We need the upper plate of a delivery robot's base, 2,000 a year. It ties the base together and carries cabinet and cargo, up to 400 N. Origin on the robot's axis, y to the back, mm.

From below:
- posts with M6 ends at (±108,-190), (±192,100), (±112,190)
- suspension blocks, M6 at (±138,±20); 17 mm washers stand on them at (±138,±45)
- rubber mounts, M5 at (±170,±122), and magnets, M3 at (±170,-142)
- a lidar 62 across at (0,-195), which stands up through the deck. Its bracket takes M4 at (±44,-195), and it must come out downward and forward.

From above:
- cabinet columns, M6 at (±120,-70), (±120,140)
- a cover, M4 at (±192,15), (±60,170)
- a cable trunk through a 32 mm hole at (-180,62).

The bumper skirt can come in to radius 232. Dry, indoors.

The cabinet's columns stand close to posts and suspension blocks, so the load has a short way down and a flat plate will do. I choose 4 mm S235, laser-cut and tapped: M5 still gets five turns, and no nuts have to be held underneath. Powder coating follows, with the threads masked.

A radius of 229 mm stays clear of the skirt at full stroke. The lidar gets a notch 68 mm wide that is open at the front edge, so the unit drops and comes out forward without the deck being moved.

Holes of 19 mm let the suspension's washers lie on their own blocks. The springs are then held before the deck is fitted, and don't push against it. The 14 holes for posts, blocks and columns are 6.6 mm, which gives the M6 screws some play to line up.

A window of 150 × 170 mm in the middle saves about 0.8 kg.

The model, in build123d:

```python
"""Deck."""

from build123d import *

CLEAR = {3: 3.4, 4: 4.5, 5: 5.5, 6: 6.6}
COVER_SCREWS = [(s * x, y) for x, y in ((192, 15), (60, 170)) for s in (-1, 1)]
TRUNK_AT, TRUNK_D = (-180, 62), 32
DECK_R = 229
DECK_T = 4
POSTS = [(s * x, y) for x, y in ((108, -190), (192, 100), (112, 190)) for s in (-1, 1)]
BRACKET_REACH = 41
BRACKET_AT = (170, 163)
REED_REACH = 21
REED_Y = REED_REACH - BRACKET_AT[1]
GUIDE_X = 138
GUIDE_Y = 45
GUIDE_WASHER = (17, 6.4, 3)
BLOCK_PITCH = 40
LIDAR_Y = -195
LIDAR_D = 62
SADDLE_PITCH = 88
SPACERS = [(x, y) for y in (-70, 140) for x in (-120, 120)]


def grid(pitch, at=(0, 0)):
    return [(at[0] + sx * pitch[0] / 2, at[1] + sy * pitch[1] / 2) for sy in (-1, 1) for sx in (-1, 1)]


def pierced(sketch, holes):
    """A sketch less its round holes, given as (diameter, places)."""
    with BuildSketch() as plate:
        add(sketch)
        for d, places in holes:
            with Locations(*places):
                Circle(d / 2, mode=Mode.SUBTRACT)
    return plate.sketch


GUIDES = [(x, y) for x in (-GUIDE_X, GUIDE_X) for y in (-GUIDE_Y, GUIDE_Y)]
SADDLE_SCREWS = [(s * SADDLE_PITCH / 2, LIDAR_Y) for s in (-1, 1)]
BLOCK_SCREWS = grid((2 * GUIDE_X, BLOCK_PITCH))
MOUNTS = grid((2 * BRACKET_AT[0], 2 * (BRACKET_AT[1] - BRACKET_REACH)))
REEDS = [(s * BRACKET_AT[0], REED_Y) for s in (-1, 1)]
DECK_TAPS = [(5, MOUNTS), (4, COVER_SCREWS + SADDLE_SCREWS), (3, REEDS)]

with BuildSketch() as plate:
    Circle(DECK_R)
    with Locations((0, 35)):
        RectangleRounded(150, 170, 20, mode=Mode.SUBTRACT)
    with Locations((0, LIDAR_Y - 10)):
        RectangleRounded(LIDAR_D + 6, LIDAR_D + 28, 6, mode=Mode.SUBTRACT)  # the lidar drops through here and comes out forward
with BuildPart() as part:
    extrude(pierced(plate.sketch, DECK_TAPS + [(CLEAR[6], POSTS + BLOCK_SCREWS + SPACERS), (GUIDE_WASHER[0] + 2, GUIDES), (TRUNK_D, [TRUNK_AT])]), DECK_T)

result = part.part
```
